- The single arm that carries a motorised globe.
- Datum: middle of its outer face, at the base plate; x toward the globe, z up.
- Tilt shaft along x at z = 99, in two flanged bearings 7 × 14 × 5 (flange 16 × 1.1). The inner flange ends at x = 12.1; the 132 mm globe is centred at x = 79.
- A gear turns outside, its back at x = -0.5. A lug on it (radius 9 to 12.5, 40° wide, reaching x = 1.7) must be stopped after 180°; at mid-travel it points to +y.
- Micro servo, shaft at z = 43: ears seat at x = 11.6, screws 8.3 above and 19.6 below the shaft. Its case ends 5.7 above and 17 below the shaft. Its 11.4 mm gear cover, with a 5.4 mm bump centred 6 below the shaft, reaches x = 3.
- Screws through the plate at x = 21 (M3, from below) and x = 42 (3 mm wood screw, from above).
- A 1.3 mm pointer wire, cranked by 20 mm, is rooted at x = 3.5, z = 79 and leaves the front edge at z = 99.
- 10 N on the globe's top; 50 a year.

Ten newtons at the globe's top, 165 mm up, bend the foot with about 1,630 N mm. The foot is 30 mm wide and 4.5 mm thick; less the 4 mm insert hole that is 88 mm³, so 19 MPa against PETG's yield of about 47.

It is printed solid on its side, so that the layers run from the foot round the corner to the head and the bending doesn't pull them apart. Both bearings sit in one 13.95 mm bore, machined after printing, so they line up. A 20 mm boss brings the bore out to x = 11, and a 2 mm recess sinks the outer flange.

A 220° track beside the recess lets the 40° lug travel 180°, and its ends are the stops. Two posts carry the servo's ears, and an opening clears its gear cover. The wire gets a 1.35 mm hole and a groove in the front edge, so that its crank can't turn. There is a 10 × 4.5 mm window above the foot.

CAD program (build123d, mm):

```python
"""Upright."""

from build123d import *

BOTTOM = (Align.CENTER, Align.CENTER, Align.MIN)
LEAD_IN = 0.4
M3_CLEAR = 3.4
TAPPING_PILOT = 1.8
INSERT_D = 4
WOOD_SCREW_HEAD = 6
HEEL_SCREW, TOE_SCREW = (21, 0), (42, 0)  # in the foot: one from below, one from above
UPRIGHT_W, UPRIGHT_T = 30, 7
FOOT_L, FOOT_T, FOOT_FILLET = 52, 4.5, 3
WINDOW_W, WINDOW_H = 10, 4.5
AXIS_Z = 99  # the head is round about this axis
HEAD_BOSS_D, HEAD_BOSS_X = 20, 11  # bearing boss
HEAD_RECESS_D, HEAD_RECESS_DEPTH = 17, 2
HEAD_TRACK_R = 13  # the tilt gear's lug runs in a track beside the recess, whose ends stop it
SERVO_POST_L, SERVO_POST_W = 6, 12
SERVO_PLAY = 0.3
SERVO_FRONT = 5.7
SERVO_BACK = 17
SERVO_EAR_Z = 16
SERVO_EAR_T = 2.4
SERVO_HOLE_OUT = 2.6
SERVO_CAP_D = 11.4
SERVO_BUMP_D = 5.4
SERVO_BUMP_X = -6
SERVO_HOLES = [SERVO_FRONT + SERVO_HOLE_OUT, -SERVO_BACK - SERVO_HOLE_OUT]
SERVO_MID, SERVO_L = (SERVO_FRONT - SERVO_BACK) / 2, SERVO_FRONT + SERVO_BACK
SPLINE_Z = 30.5
TILT_MODULE = 1.6
TILT_TEETH = 35
TILT_GEAR_GAP = 0.5
TILT_CENTRES = TILT_MODULE * TILT_TEETH
TILT_SERVO_X, TILT_SERVO_Z = SPLINE_Z - TILT_GEAR_GAP, AXIS_Z - TILT_CENTRES
SERVO_POST_X, SERVO_PILOT_DEPTH = TILT_SERVO_X - SERVO_EAR_Z - SERVO_EAR_T, 8.5
TILT_TRAVEL = 90
TILT_LUG_ARC = 40
TILT_BEARING = (7, 14, 5, 16, 1.1, 8.9)  # F687ZZ
SEAT_PRESS = 0.05
TILT_SEAT_D = TILT_BEARING[1] - SEAT_PRESS
WIRE_KINK_R = 2
WIRE_GROOVE = 1.4
WIRE_HOLE_D, WIRE_DEPTH, WIRE_CRANK = 1.35, 10, 20  # its root is cranked, and lies in a hole and a groove of the upright


def sector(radii, start, arc):
    """Part of a ring, from the start angle on."""
    with BuildSketch() as outline:
        with BuildLine():
            inner = CenterArc((0, 0), radii[0], start, arc)
            outer = CenterArc((0, 0), radii[1], start, arc)
            Line(inner @ 0, outer @ 0)
            Line(inner @ 1, outer @ 1)
        make_face()
    return outline.sketch


WIRE_SEAT = (UPRIGHT_T / 2, 0, AXIS_Z - WIRE_CRANK)

with BuildPart() as upright:
    with BuildSketch(Plane.XZ) as side:
        Polygon((0, 0), (FOOT_L, 0), (FOOT_L, FOOT_T), (UPRIGHT_T, FOOT_T), (UPRIGHT_T, AXIS_Z), (0, AXIS_Z), align=None)
        fillet(side.vertices().sort_by_distance((UPRIGHT_T, FOOT_T))[0], FOOT_FILLET)
    extrude(amount=UPRIGHT_W / 2, both=True)
    # Head: both tilt bearings sit in one bore, flanges outward
    head = Plane.YZ.shift_origin((0, 0, AXIS_Z))
    with Locations(head):
        Cylinder(UPRIGHT_W / 2, UPRIGHT_T, align=BOTTOM)
        Cylinder(HEAD_BOSS_D / 2, HEAD_BOSS_X, align=BOTTOM)
        Cylinder(HEAD_RECESS_D / 2, HEAD_RECESS_DEPTH, align=BOTTOM, mode=Mode.SUBTRACT)
        Cylinder(TILT_SEAT_D / 2, HEAD_BOSS_X, align=BOTTOM, mode=Mode.SUBTRACT)
    chamfer(upright.edges().filter_by(GeomType.CIRCLE).filter_by(lambda e: abs(e.radius - TILT_SEAT_D / 2) < 0.01), LEAD_IN)
    # Track for the tilt gear's lug
    track_arc = 2 * TILT_TRAVEL + TILT_LUG_ARC
    extrude(head * sector((HEAD_RECESS_D / 2, HEAD_TRACK_R), -track_arc / 2, track_arc), HEAD_RECESS_DEPTH, dir=(1, 0, 0), mode=Mode.SUBTRACT)
    # Servo: two posts for its ears, and an opening for its gear cover
    with BuildSketch(Plane.YZ), Locations((0, TILT_SERVO_Z + SERVO_MID)), GridLocations(0, SERVO_L + 2 * SERVO_PLAY + SERVO_POST_L, 1, 2):
        RectangleRounded(SERVO_POST_W, SERVO_POST_L, 1)
    extrude(amount=SERVO_POST_X)
    with BuildSketch(Plane.YZ), Locations((0, TILT_SERVO_Z)):
        Circle(SERVO_CAP_D / 2 + SERVO_PLAY)
        with Locations((0, SERVO_BUMP_X)):
            Circle(SERVO_BUMP_D / 2 + SERVO_PLAY)
    extrude(amount=UPRIGHT_T, mode=Mode.SUBTRACT)
    with Locations(*[Plane.YZ.offset(SERVO_POST_X).shift_origin((SERVO_POST_X, 0, TILT_SERVO_Z + z)) for z in SERVO_HOLES]):
        Hole(TAPPING_PILOT / 2, SERVO_PILOT_DEPTH)
    # Window above the foot
    with Locations((0, 0, FOOT_T)):
        Box(UPRIGHT_T + FOOT_FILLET, WINDOW_W, WINDOW_H, align=(Align.MIN, Align.CENTER, Align.MIN), mode=Mode.SUBTRACT)
    # Foot screws
    with Locations((*HEEL_SCREW, FOOT_T)):
        Hole(INSERT_D / 2, FOOT_T)
    with Locations((*TOE_SCREW, FOOT_T)):
        CounterSinkHole(M3_CLEAR / 2, WOOD_SCREW_HEAD / 2, FOOT_T, counter_sink_angle=90)
    # Seat of the pointer wire: a hole for its root, and a groove for its crank
    with Locations(Pos(WIRE_SEAT) * Rot(90, 0, 0)):
        Cylinder(WIRE_HOLE_D / 2, WIRE_DEPTH, align=BOTTOM, mode=Mode.SUBTRACT)
    half, edge = WIRE_GROOVE / 2, -UPRIGHT_W / 2
    floor = half - WIRE_DEPTH - WIRE_KINK_R
    with BuildSketch(Plane.YZ.offset(UPRIGHT_T / 2).shift_origin(WIRE_SEAT)):
        Polygon((edge, -half), (-WIRE_DEPTH, -half), (-WIRE_DEPTH, half), (floor, WIRE_KINK_R), (floor, WIRE_CRANK + half), (edge, WIRE_CRANK + half), align=None)
    extrude(amount=half, both=True, mode=Mode.SUBTRACT)

result = upright.part
```
